An operator slides a die-cast lid between two guide rails on a dispensing table until it meets an end stop. That stop is your job.

The lid is 79.8 mm wide, 100 mm long and 18 mm high, with 8 mm corner radii. The rails are 81.5 mm apart. The table is 10 mm aluminium with M5 through-threads on a 25 mm grid. Use the row across the rails, where holes lie 25 mm to each side of the middle. The lid's end face must come to rest 8 mm from that row.

A needle runs round the rim 2 mm above the lid, so nothing may stand higher than the lid. Gloved hands push with perhaps 50 N, and some lids are put in from above. Sealant drips get wiped off. We need 30 a year.

A plain bar is enough: 6061 aluminium, 70 x 16 x 14 mm, milled and anodised so that it wipes clean. With the screws on its middle line, the 16 mm width puts the stop face 8 mm from the hole row. The 5.5 mm screw holes let the bar shift 0.25 mm either way, so set the 8 mm at both ends before tightening the screws.

The lid's end is flat for 79.8 - 16 = 63.8 mm. A length of 70 mm covers all of that and leaves almost 6 mm to each rail. At 14 mm high it stays 4 mm below the rim and 6 mm below the needle. The upper edge toward the lid has a 3 mm chamfer, which guides a lid put in from above and leaves 11 mm of flat face.

Two M5 screws sit in counterbores 6 mm deep, so their 5 mm heads are below the surface. The 8 mm left under them lets a 16 mm screw use 8 mm of the table's thread.

CAD program (CadQuery, mm):

```python
"""Fixture stop."""

import cadquery as cq

BOTH = (-1, 1)
CLEAR = {3: 3.4, 4: 4.5, 5: 5.5, 6: 6.6, 8: 9}
HEAD_ROOM = {3: 6, 4: 8, 5: 9.5, 6: 11}
TABLE = dict(grid=25)
FIXTURE = dict(grip=8, stop=(70, 16, 14), lead=3)

lead = FIXTURE["lead"]

long, wide, high = FIXTURE["stop"]
stop = (
    cq.Workplane("XY")
    .box(long, wide, high, centered=(True, True, False))
    .edges(">Y and >Z")
    .chamfer(lead)
    .faces(">Z")
    .workplane(origin=(0, 0, high))
    .pushPoints([(s * TABLE["grid"], 0) for s in BOTH])
    .cboreHole(CLEAR[5], HEAD_ROOM[5], high - FIXTURE["grip"])
)

result = stop
```
